Seventeen battery packs stand upright on a plywood floor in an aircraft's nose and must neither rattle nor be squeezed as they swell with age. Each is 64 × 50 mm in plan, 165 mm tall, weighs 1.15 kg and has 4 mm corners. Sixteen stand four by four, at 68 mm across and 56 mm lengthwise; the last stands on the centreline, 56 mm behind the rearmost row. Webbing straps pass close outside each row, 138 mm from the centreline, and 36 mm from it at the single pack. On the floor a 12 mm plywood fence surrounds the lower holder: its inside is 138.1 mm from the centreline at the rows and 36.1 mm at the single pack, and lengthwise 31.1 mm from the middles of the end rows and of the single pack. The packs are to be held at the floor and again near their tops, at 2 g and from -10 to +40 °C. Eighty holders a year cover both levels.

Packs that swell need a holder that gives, so I cut it from 12 mm soft foam. A laser does all seventeen windows in one pass, without a tool. The same piece serves at the floor and near the tops.

Each window is 63 × 49 mm, 1 mm under the pack's size, so the foam grips it. Between neighbours 5 mm of foam is left one way and 7 mm the other. The packs themselves stand 4 and 6 mm apart. Between the two holders, where they bulge most, that leaves each 2 and 3 mm per side to swell into. In the holders the foam fills the gaps: pressed to half its thickness, it gives 0.75 and 1.25 mm per side, and a pack that has swollen more than that there is to be changed.

At 2 g a pack pushes sideways with 23 N. Four in a row lean on one another, so the outermost wall of foam takes 92 N. The upper holder lies 130 mm above the lower one, nearer the middle of the packs' weight, and takes 54 N of it. On a face of 49 × 12 mm that is 92 kPa. Upholstery foam would go flat under it, so the foam must be closed-cell polyethylene of about 30 kg/m3, which takes some 100 kPa at half its thickness. Near the tops no fence backs the foam. At the sides a 20 mm strap would sink into it at 225 kPa, and ahead of the packs and behind them there is nothing, so at 2 g their tops lean forward or back: as drawn, they are not held there. A second fence like the first must go round the upper holder, carried on the lower fence by 3 mm plywood walls glued between the two, outside the straps. The straps must still be drawn tight. The outline is 276 mm wide, in line with the straps, with a 72 mm wide tongue at the rear for the single pack.

CAD program (CadQuery, mm):

```python
"""Battery cradle. Soft foam, cut 1 under the packs' size, which it grips; one lies in the fence, and one near the packs' tops.

x runs across from the centreline, y forward with the single pack's middle at 473, z up from the holder's underside.
"""

import cadquery as cq

PACK, PACK_R = (64, 50, 165), 4  # 6S 8 Ah, standing
PACK_PITCH = (68, 56)
CRADLE_T = 12
STRING_X = [(k - 1.5) * PACK_PITCH[0] for k in range(4)]
SPARE_PACK_Y, *PACK_Y = [473 + k * PACK_PITCH[1] for k in range(5)]


def both_sides(points):
    return [*points, *((-x, y) for x, y in points[::-1])]


ROW_HALF, PACK_HALF = STRING_X[-1] + PACK_PITCH[0] - PACK[0] / 2, PACK_PITCH[0] - PACK[0] / 2  # over the foam
PACKS = [*((x, y) for y in PACK_Y for x in STRING_X), (0, SPARE_PACK_Y)]

reach = PACK_PITCH[1] - PACK[1] / 2
rear = PACK_Y[0] - reach
outline = both_sides([(PACK_HALF, SPARE_PACK_Y - reach), (PACK_HALF, rear), (ROW_HALF, rear), (ROW_HALF, PACK_Y[-1] + reach)])

windows = (
    cq.Workplane("XY")
    .pushPoints(PACKS)
    .rect(PACK[0] - 1, PACK[1] - 1)
    .extrude(CRADLE_T)
    .edges("|Z")
    .fillet(PACK_R)
)

result = (
    cq.Workplane("XY")
    .polyline(outline)
    .close()
    .extrude(CRADLE_T)
    .edges("|Z")
    .fillet(2)
    .cut(windows)
)
```
